The pointer's shaft in a small pressure gauge. Heights in mm from the underside of the front bearing plate, outward positive.

- Front bearing: reamed hole of 1.98, from 0 to +0.8.
- Rear bearing: hole of 1.2 in a plastic boss whose top is at −4.35; open to −6.2.
- Driven by a brass sector at −2.4 to −1.6: module 0.3, 20 degrees, 54 teeth to the full circle, shift −0.5, centres 9.3 apart, ratio 6.75.
- Hairspring collet, bore 1.56, pressed on at −3.8 to −3.4 from the rear.
- Passes a dial with a 3 mm hole at +2.8 to +3.4.
- Pointer hub, bore 1.46, pressed on from +4.1 to +5.8.
- Torque 0.01 N mm; 260 degrees of turn; small end play.
- Yearly need: 100,000.

The ratio of 6.75 against 54 teeth leaves 8, few enough to be undercut badly. A profile shift of +0.5 nearly cures that and suits the sector's −0.5. The tips are cut back to 3.2 mm in diameter.

The root circle then measures 1.95 mm, and I make the front shaft the same, so the hob runs out over it without cutting in. It turns in the 1.98 mm hole with 0.03 mm of play. Behind the teeth the staff is 1.6 mm, tight in the hairspring's collet, and then a 1.1 mm pivot runs in the boss.

Shoulders at −0.15 and −4.2 leave 0.15 mm at each bearing. The teeth are 2.65 mm long, so the sector stays in mesh whatever the end play. A 1.5 mm knurled end grips the pointer.

Nickel silver turns and hobs cleanly, wears well against brass and doesn't rust. It is turned from wire, knurled, and hobbed last.

The model, in FreeCAD:

```python
"""Pinion. z = 0 lies 6.2 mm behind the underside of the front bearing plate. The knurl under the pointer is drawn plain"""

import FreeCAD as App
import Part
from FreeCAD import Vector
from math import acos, cos, degrees, pi, radians, sin, tan

POINTER_Z = 10.3
POINTER_TOP = 12
MODULE = 0.3
PINION_TEETH = 8
SHIFT = 0.5
BACKLASH = 0.03
PINION_D = 3.2
PIVOT_D = 1.1
PIVOT_Z = 2
PIVOT_END = 0.4
STAFF_D = 1.6
TEETH_Z = 3.4
SHAFT_D = 1.95
KNURL_D = 1.5
END_PLAY = 0.15
BRIDGE_Z = 6.2


def polar(r, angle, z):
    return Vector(r * cos(radians(angle)), r * sin(radians(angle)), z)


def rod(d, z0, z1):
    return Part.makeCylinder(d / 2, z1 - z0, Vector(0, 0, z0))


def spline(points):
    curve = Part.BSplineCurve()
    curve.interpolate(points)
    return curve.toShape()


def gear(teeth, shift, top, z0, z1):
    """Involute teeth, 20 degrees, with a tooth on +x."""
    pitch = MODULE * teeth / 2
    base, root = pitch * cos(radians(20)), pitch + MODULE * (shift - 1.25)
    involute = lambda r: tan(acos(min(base / r, 1))) - acos(min(base / r, 1))
    thick = MODULE * (pi / 2 + 2 * shift * tan(radians(20))) - BACKLASH
    half = lambda r: degrees(thick / 2 / pitch + involute(pitch) - involute(r))
    radii = [root + (top - root) * k / 4 for k in range(5)]
    profile = []
    for k in range(teeth):
        at, step = 360 * k / teeth, 360 / teeth
        up = [polar(r, at - half(r), z0) for r in radii]
        down = [polar(r, at + half(r), z0) for r in reversed(radii)]
        profile += [
            spline(up),
            Part.LineSegment(up[-1], down[0]).toShape(),
            spline(down),
            Part.LineSegment(down[-1], polar(root, at + step - half(root), z0)).toShape(),
        ]
    return Part.Face(Part.Wire(profile)).extrude(Vector(0, 0, z1 - z0))


SHOULDER_TOP = BRIDGE_Z - END_PLAY

pinion = gear(PINION_TEETH, SHIFT, PINION_D / 2, TEETH_Z, SHOULDER_TOP).multiFuse([
    rod(KNURL_D, POINTER_Z, POINTER_TOP),
    Part.makeCone(SHAFT_D / 2, SHAFT_D / 2 - 0.1, 0.3, Vector(0, 0, POINTER_Z - 0.3)),
    rod(SHAFT_D, SHOULDER_TOP, POINTER_Z - 0.3),
    rod(STAFF_D, PIVOT_Z, TEETH_Z),
    rod(PIVOT_D, PIVOT_END, PIVOT_Z),
])

result = pinion
Part.show(result)
```
